- Lies between eight battery cells and the earthed steel floor of their cabinet, and insulates one from the other. The battery reaches 57.6 V.
- Datum: middle of the cell stack, on the floor.
- The cells stand in a row 486 mm long and 417 mm wide. Their undersides are 1 mm above the floor.
- An aluminium end plate stands directly on the floor at each end of the row. The plates' inner faces are 492 mm apart. Two M8 screws in 10 mm holes hold each plate to nuts under the floor.
- Two rubber cable grommets sit in the floor behind the row. Their flanges lie on it, 4 mm high, and begin 210 mm from the datum.
- The floor is painted sheet, spot-welded to channels below, so it may carry small weld marks.
- Load: eight cells of 6.7 kg, 8 x 6.7 x 9.81 = 526 N. The finished stack is lowered onto this part from above, which must not shift it.
- Dry, 0 to 40 °C outside the cabinet.
- Two per battery, 20,000 a year.

A heavy stack is set down here on a floor that may have weld marks, and a thin film could be pierced. I therefore choose a hard glass-epoxy board, G10. It is 1 mm thick, exactly the height at which the cells stand above the floor, so they rest on it while the end plates rest on the steel.

The board is 489 mm long. That leaves (492 - 489) / 2 = 1.5 mm to each end plate, and the plates must come down on either side of it. A plate that stood on its edge would tilt the stack. The M8 screws in their 10 mm holes let the stack lie 1 mm off either way, so with a gap of only 0.5 mm a plate could land on the board and still be screwed down. The 1.5 mm takes up that 1 mm and leaves 0.5 mm for laying the board. It still stands out (489 - 486) / 2 = 1.5 mm beyond the cells at each end.

Its width is 420 mm, so it stands out 1.5 mm beyond the cells at front and rear. Along the surface, the way from a cell's edge to the floor is then 1.5 + 1 = 2.5 mm, against 1 mm if the board ended flush. With the stack 1 mm off on its screws, the board stands out only 1.5 - 1 = 0.5 mm on one side, be it front, rear or an end, and 0.5 + 1 = 1.5 mm is left there. At the rear the board just meets the flanges of the cable grommets, with no gap. Their rubber gives if the board lies a few tenths too far back, but it can't be made any wider.

The outline is a plain rectangle with 3 mm corners, routed from sheet. Adhesive holds it to the floor before the stack comes down.

The part in build123d (millimetres):

```python
"""Base insulator."""

from build123d import *

CELLS = 8
CELL_T = 59
PAD_T = 2
BOARD_T = 1
CUT_R = 3
CELL_PITCH = CELL_T + PAD_T
CELL_X = [(k - (CELLS - 1) / 2) * CELL_PITCH for k in range(CELLS)]
CELLS_END = CELL_X[-1] + CELL_T / 2
PLATE_X = CELLS_END + PAD_T + BOARD_T
PLATE_L = 420


def holes(plane, points, d):
    with BuildSketch(plane) as sketch:
        with Locations(*points):
            Circle(d / 2)
    return sketch.sketch


length = 2 * PLATE_X - 3  # 1.5 to each end plate, as the stack can lie 1 off on its screws
width = PLATE_L
t = BOARD_T
r = CUT_R
points = ()
d = 0

with BuildPart() as sheet:
    with BuildSketch():
        RectangleRounded(length, width, r)
    extrude(amount=t)
    if points:
        extrude(holes(Plane.XY, points, d), t, mode=Mode.SUBTRACT)

result = sheet.part
```
